A toy robot's right hand turns at the wrist by hand, stays where it is put, and carries one side of a tray: 0.25 kg on a handle 3.2 mm thick and 28 mm long, which lies on the fingertips and under the thumb. The forearm ends at the wrist in a 1.5 mm wall with an 8.1 mm hole; behind the wall come a rubber ring, 8 mm inside and 1.5 mm thick, to be squeezed by 0.3 mm, and a 12 mm collar with a flatted recess 7.4 × 4.6 mm and 1 mm deep, held by a 2 × 6 mm screw. Children pull and knock the hand with up to 20 N, so no edge may be sharp or brittle, and 100,000 are made a year.

Polypropylene gives a little when a child pulls at a finger, where a stiffer plastic might snap. At the knuckles the hand is 20 mm wide and about 4.4 mm thick. 20 N at the fingertips, 15 mm further out, bends it at only about 5 MPa.

Fingers and thumb form an open hook, each drawn straight across the hand. The mould therefore opens sideways and forms the grip without a slide; only the wrist end needs one.

The peg is 7.8 mm thick and 2.7 mm long: the 1.5 mm wall plus the ring squeezed to 1.2 mm. The squeezed ring gives the friction that holds a pose. Two flats on the peg's end turn the collar with the hand, so twisting cannot undo the screw.

A pocket 5.6 mm deep surrounds the peg's root and keeps the cuff from being a solid lump. The edges round the side faces are chamfered, and shallow grooves mark the knuckles. Left square, the edges that run across the fingertips and the thumb's tip would stand at about 90° and miss the need for no sharp edge. They are rounded to 0.7 mm on the middle finger and the thumb, and to 1.3 mm on the wide fingertips beside it, because the chamfers and the taper would use up a smaller radius. The middle finger's root, which stands 0.3 mm proud of the back of the hand, is rounded to 0.7 mm too. The cuff's rim at the wrist would be just as square, and its corners stand about 3 mm out from the forearm when the hand is turned by an eighth of a turn, so it is rounded to 0.5 mm.

The rounds give the tray's handle about 0.5 mm more room between finger and thumb. The two touch it about 10 mm apart, so the tray tips about 3° further before the thumb holds it.

CAD program (build123d, mm):

```python
"""Right hand."""

import math
from collections import namedtuple
from functools import cache
from build123d import *

X = Vector(1, 0, 0)
Y = Vector(0, 1, 0)
LEFT = 1
RIGHT = -1
SIDES = (LEFT, RIGHT)
STANDING = (Align.CENTER, Align.CENTER, Align.MIN)
ADD, CUT, KEEP = Mode.ADD, Mode.SUBTRACT, Mode.INTERSECT
THIN = 1.5
DRAFT = 0.6
Screw = namedtuple("Screw", "d long head high pilot clear well boss")
SMALL = Screw(2.0, 6, 3.8, 1.7, 1.6, 2.3, 4.4, 4.0)
LINE = (0.5, 0.35)
CUFF, CUFF_LONG, CUFF_STEP, HAND_PARTING = (24.4, 22.4), (3, 4.8), 1.3, 2
CUFF_ROUND = 0.5  # the rim at the wrist, drawn in three flats
# Profiles: along, up, corner radius; a radius must exceed the side's chamfer and taper together
PALM, PALM_HALF = [(4, 9.4), (8.4, 8.8), (9.8, 6), (8, 3.4), (8, -2), (11.5, -5.2), (18.5, -4), (23.8, 0.6, 1.3), (26.4, -2.6, 1.3), (20.5, -8.2), (11, -10), (4, -9.6)], 10
FINGER, FINGER_HALF = [(12, -5.4), (18.3, -3.5), (25.6, 2.8, 0.7), (28.4, -0.8, 0.7), (20.7, -8.6), (12, -10.1, 0.7)], 3.5
KNUCKLE_U, KNUCKLE_V = 11.3, (-9.6, -5)  # the line across the back of the hand
THUMB, THUMB_X = [(7, 8.6), (12.6, 10.2), (17, 7.2, 0.7), (15.2, 4, 0.7), (12.2, 5.8), (7, 4.4)], (0.2, 7.2)
WRIST_PEG = 7.9
WRIST_RING = (8, 1.5)
WRIST_SQUEEZE = 0.3
PALM_POCKET = (15.6, 14, 5.6)
WRIST_KEY = (7.2, 4.4, 1)  # across, flats, high: the collar turns with the hand, and can't undo its screw


def rounds(points, way, d, length, draft=0.0, mode=ADD):
    """Round posts or holes from each point along way; they widen by the draft."""
    with Locations(*[Plane(Vector(p), z_dir=way).location for p in points]):
        if draft:
            Cone(d / 2, d / 2 + length * math.tan(math.radians(draft)), length, align=STANDING, mode=mode)
        else:
            Cylinder(d / 2, length, align=STANDING, mode=mode)


def block(x, y, z, pull="y", draft=DRAFT):
    """A rib or pocket between these bounds; along the pull they are (tip, root), and it widens toward the root."""
    spans, k = [x, y, z], "xyz".index(pull)
    (a0, a1), (b0, b1) = (sorted(spans[(k + i) % 3]) for i in (1, 2))
    ends = []
    for at in spans[k]:
        g = abs(at - spans[k][0]) * math.tan(math.radians(draft))
        corners = [(at, a0 - g, b0 - g), (at, a1 + g, b0 - g), (at, a1 + g, b1 + g), (at, a0 - g, b1 + g)]
        ends.append(Wire.make_polygon([c[-k:] + c[:-k] for c in corners]))
    return Solid.make_loft(ends, ruled=True)


def about(middle, size):
    return middle - size / 2, middle + size / 2


def pilots(points, way, screw, depth):
    """Pilot holes with a lead-in; a long boss is cored on below its screw."""
    rounds(points, way, screw.pilot, depth, -DRAFT, CUT)
    rounds(points, way, screw.d + 0.1, 0.5, -30, CUT)


def rounded(wide, high, radius):
    with BuildSketch() as sketch:
        RectangleRounded(wide, high, radius)
    return sketch.sketch


def flatted(d, flats):
    """A round section with two flats, toward x."""
    with BuildSketch() as sketch:
        Circle(d / 2)
        Rectangle(flats, 2 * d, mode=KEEP)
    return sketch.sketch


def outline(corners, both=True, grow=0.0):
    """A sketch through corners (x, y, radius); both: they are one side of it."""
    corners = [*corners, *[(-c[0], *c[1:]) for c in corners[::-1] if both]]
    with BuildSketch() as sketch:
        Polygon(*[c[:2] for c in corners], align=None)
        if grow:
            offset(amount=grow, kind=Kind.INTERSECTION)
        for x, y, r in (c for c in corners if len(c) > 2 and c[2] and c[2] + grow > 0.1):
            fillet(sketch.vertices().sort_by_distance((x, y, 0))[0], r + grow)
    return sketch.sketch


def handed(part, hand):
    with BuildPart() as piece:
        add(part if hand == LEFT else part.mirror(Plane.YZ))
    return piece.part


def eased(corners):
    """A closed section through corners (point, ease); each is blended over its ease, one length or (before, after)."""
    edges, ends = [], []
    for k, (p, ease) in enumerate(corners):
        a, b = ease if isinstance(ease, tuple) else (ease, ease)
        p, before, after = Vector(p), Vector(corners[k - 1][0]), Vector(corners[(k + 1) % len(corners)][0])
        ends.append((p + (before - p).normalized() * a, p, p + (after - p).normalized() * b))
    for k, (a, p, b) in enumerate(ends):
        if (a - p).length:
            edges.append(Edge.make_bezier(a, p, b))
        edges.append(Edge.make_line(b, ends[(k + 1) % len(ends)][0]))
    return Wire(edges)


PEG_LONG = THIN + WRIST_RING[1] - WRIST_SQUEEZE


@cache
def hand():
    """The left hand about the middle of its wrist, fingers toward -y."""
    sections = []
    rim = [(CUFF_ROUND * (1 - math.cos(k * math.pi / 6)), CUFF_ROUND * (1 - math.sin(k * math.pi / 6))) for k in range(4)]
    for u, inset in (*rim, (CUFF_LONG[0], 0), (CUFF_LONG[1], CUFF_STEP)):
        w, h = CUFF[0] / 2 - inset, CUFF[1] / 2 - inset
        corners = [(HAND_PARTING, h, 0), (w, h - 0.4, 4.4 - inset), (w, 0.4 - h, 6 - inset), (HAND_PARTING, -h, 0), (-w, 0.5 - h, 6 - inset), (-w, h - 0.5, 4.4 - inset)]
        sections.append(eased([((x, -u, z), ease) for x, z, ease in corners]))
    with BuildPart() as piece:
        add(Solid.make_loft(sections, ruled=True))
        for profile, (inner, outer) in ((PALM, about(0, 2 * PALM_HALF)), (FINGER, about(0, 2 * FINGER_HALF)), (THUMB, THUMB_X)):
            section = Plane.YZ.offset(HAND_PARTING) * outline([(-u, *rest) for u, *rest in profile], both=False)
            with BuildPart() as part:
                extrude(section, outer - HAND_PARTING, dir=X, taper=1)
                extrude(section, HAND_PARTING - inner, dir=-X, taper=1)
                chamfer(part.faces().filter_by(Axis.X).edges(), 0.8 if profile is PALM else 0.4)
        line, (low, high) = about(-KNUCKLE_U, LINE[0]), KNUCKLE_V
        for s in SIDES:
            add(block((HAND_PARTING, s * (PALM_HALF + 1)), line, (low - 2, low), "x", 1), mode=CUT)
            add(block((s * (PALM_HALF - LINE[1]), s * (PALM_HALF + 1)), line, (low, high), "x", 1), mode=CUT)
        extrude(Plane.XZ * rounded(*PALM_POCKET[:2], 3), PALM_POCKET[2], dir=-Y, taper=1, mode=CUT)
        rounds([(0, PEG_LONG, 0)], -Y, WRIST_PEG - 0.08, PEG_LONG + PALM_POCKET[2] + 0.5, DRAFT)
        extrude(Plane.XZ.offset(-PEG_LONG) * flatted(*WRIST_KEY[:2]), WRIST_KEY[2], dir=Y)
        pilots([(0, PEG_LONG + WRIST_KEY[2], 0)], -Y, SMALL, 8)
    return piece.part


result = handed(hand(), RIGHT)
```
